The yoke links a circuit breaker's handle to its main springs and rocks through 27.7°. Sizes are from its rocking axis, with the yoke upright:

- It rocks on two collars, 5.5 mm in diameter and 1.5 mm long, on the outsides of side plates 28.4 mm apart overall.
- The moulded handle slides on sideways. Its two slots, 1.6 mm high, run from 8.5 to 11.55 mm toward ON and OFF, with their front faces at 38.5 mm.
- Two springs of 1.3 mm wire hook on at 38.5 mm, 1.5 mm toward OFF and 6.9 mm either side of the mid-plane. They are stretched into place from the OFF side and pull toward the axis with an estimated 80 N each at most.
- A 4 mm reset pin crosses at 24 mm, 12.5 mm toward ON. It is fitted from one side and riveted.

The case walls are 33.5 mm apart. Make 100,000 a year for 10,000 operations each.

Handle, springs and reset pin all meet here, so the yoke is a U of 1.5 mm S355 sheet, made in a progressive die and zinc plated. Its legs are 28.8 mm apart inside, 0.2 mm clear of each side plate.

Each leg ends in an open fork 5.6 mm wide. The springs pull the forks on to the collars, so no pivot pin or fastener is needed.

The bridge is 17 mm long, with a tab 3 mm longer at each end for the handle's slots. Beside the tab on the OFF side, each spring is drawn up an open 2.4 mm notch until its hook drops into a 2.4 mm hole. A 3 mm bar between them holds it. The bridge is weakest across that hole: 80 N × 8.25 mm = 660 N mm on 9.1 × 1.5 mm gives 193 N/mm², which is why it is S355 and not soft sheet.

The reset pin's holes are 4.1 and 3.1 mm, so a stepped pin enters from one side and its shoulder stops against the far leg.

CAD program (CadQuery, mm):

```python
"""Yoke, drawn upside down: z = 0 is the bridge's front face, the rocking axis lies at x = 0, z = 38.5, and +x is toward ON."""

import math

import cadquery as cq

SIDES = (-1, 1)
STEEL_T = 1.5
FRAME_R = 1.2
PLAY = 0.1
PIN_D = 4
NECK_D = 3
SPRING_Y = 6.9
YOKE_Y = 14.4
YOKE_R, YOKE_W, YOKE_TAB, RESET_PIN = 38.5, 17, 11.5, (12.5, 24)
ANCHOR_X = -1.5  # the springs hang to the OFF side of the handle, and break the toggle 6 degrees before OFF
HOOK_D = 2.4
HOOK_BAR = 3


def outline(corners):
    """A face from (x, y) or (x, y, radius) corners."""
    wire = cq.Wire.makePolygon([cq.Vector(c[0], c[1], 0) for c in corners], close=True)
    for x, y, radius in [c for c in corners if len(c) == 3]:
        corner = min(wire.Vertices(), key=lambda v: (v.Center() - cq.Vector(x, y, 0)).Length)
        wire = wire.fillet2D(radius, [corner])
    return cq.Sketch().face(wire)


def both_sides(half):
    return half + [(x, -y, *r) for x, y, *r in reversed(half)]


def elbow(x0, x1, y, z, t, r):
    """The bend from a sheet that lies on z up into a wall whose inside is at y."""
    cy, cz, s = y - r, z + t + r, math.sqrt(0.5)
    return (
        cq.Workplane("YZ", origin=(x0, 0, 0))
        .moveTo(cy, z)
        .threePointArc((cy + (r + t) * s, cz - (r + t) * s), (y + t, cz))
        .lineTo(y, cz)
        .threePointArc((cy + r * s, cz - r * s), (cy, z + t))
        .close()
        .extrude(x1 - x0)
    )


def channel(before, leg, after, y, t, r):
    """A sheet-metal U: half of its web (x, y) before and after the leg (x, z), whose inside is at y."""
    x0, x1 = leg[0][0], leg[-1][0]
    wall = (
        cq.Workplane("XZ", origin=(0, y + t, 0))
        .placeSketch(outline([(x0, t + r), *leg, (x1, t + r)]))
        .extrude(t)
        .union(elbow(x0, x1, y, 0, t, r))
    )
    web = (
        cq.Workplane("XY")
        .placeSketch(outline(both_sides([*before, (x0, y - r), (x1, y - r), *after])))
        .extrude(t)
    )
    return web.union(wall).union(wall.mirror("XZ"))


FORK = (PIN_D + STEEL_T + PLAY) / 2
YOKE_LEG = [(-YOKE_W / 2, 21, 2), (-7, YOKE_R + 3.5, 1.5), (-FORK, YOKE_R + 3.5, 0.8), (-FORK, YOKE_R - FORK, FORK - 0.02), (FORK, YOKE_R - FORK, FORK - 0.02),
            (FORK, YOKE_R + 3.5, 0.8), (7, YOKE_R + 3.5, 1.5), (7.5, 22, 3), (RESET_PIN[0] + 4.5, 18.5, 3),
            (RESET_PIN[0] + 4.5, 11, 3), (YOKE_W / 2, 6, 2)]
TAB_Y, NOTCH_X = SPRING_Y - HOOK_D / 2, ANCHOR_X - HOOK_BAR / 2
YOKE = ([(-YOKE_TAB, TAB_Y, 1), (NOTCH_X, TAB_Y, 1), (NOTCH_X, TAB_Y + HOOK_D, 1), (-YOKE_W / 2, TAB_Y + HOOK_D, 0.8)], YOKE_LEG,
        [(YOKE_W / 2, TAB_Y, 0.8), (YOKE_TAB, TAB_Y, 1)], YOKE_Y, STEEL_T, FRAME_R)
YOKE_HOLES = [(ANCHOR_X + (HOOK_BAR + HOOK_D) / 2, side * SPRING_Y) for side in SIDES]
RESET_HOLES = [(-1, PIN_D + PLAY), (1, NECK_D + PLAY)]

yoke = channel(*YOKE)
for side, d in RESET_HOLES:
    yoke = yoke.cut(
        cq.Workplane("XZ", origin=(RESET_PIN[0], side * YOKE_Y, YOKE_R - RESET_PIN[1]))
        .circle(d / 2)
        .extrude(YOKE_Y / 2, both=True)
    )
# each spring is pulled up an open notch, and its hook drops into the hole beyond
yoke = yoke.cut(cq.Workplane("XY").pushPoints(YOKE_HOLES).circle(HOOK_D / 2).extrude(STEEL_T))

result = yoke
```
